- Ties the feet of two neighbouring posts in the base frame of a benchtop robot.
- The posts are 25 mm square steel, 88 mm tall, with a clear gap of 310 mm between their faces. The tie is centred on the faces, with its axis 14 mm above the posts' feet.
- The posts stand on the base's floor. An equipment tray slides past, its edge 16 mm to one side of the tie's axis.
- The robot's hardest sideways push is 540 N, shared by six posts: 90 N at each post's top, 74 mm above the tie's axis.
- The joints to both posts must stay rigid for the machine's life. Indoor use.
- 600 a year.

I weld it to the steel posts, so this is mild steel too, and a stock square tube needs only a saw cut to 310 mm.

I take 20 x 20 x 2 mm. On a 25 mm post it leaves 2.5 mm on each side for the fillet weld. Its side is 10 mm from the axis, so the tray passes with 6 mm to spare, and its underside stays 4 mm above the floor.

With the push between a post's top and its foot, the end moment is 90 N × 88 mm = 7.9 N·m. The section modulus is about 725 mm³, so the stress is about 11 MPa. Stiffness and weldability, not strength, set the wall.

Welding closes both ends. A 3.4 mm hole in the middle of the underside lets the hot air out.

The model, in CadQuery:

```python
"""Cross tube."""

import cadquery as cq

POST = 25
TUBE = 20
TUBE_WALL = 2
POST_X = (-335, 0, 335)

CROSS_TUBE_L = POST_X[2] - POST
length = CROSS_TUBE_L
bore = TUBE - 2 * TUBE_WALL

tube = cq.Workplane("XY").box(length, TUBE, TUBE).edges("|X").fillet(3)
tube = tube.cut(cq.Workplane("XY").box(length, bore, bore).edges("|X").fillet(1))
vent = cq.Workplane("XY", origin=(0, 0, -TUBE / 2)).circle(3.4 / 2).extrude(TUBE_WALL)  # vent for welding

result = tube.cut(vent)
```
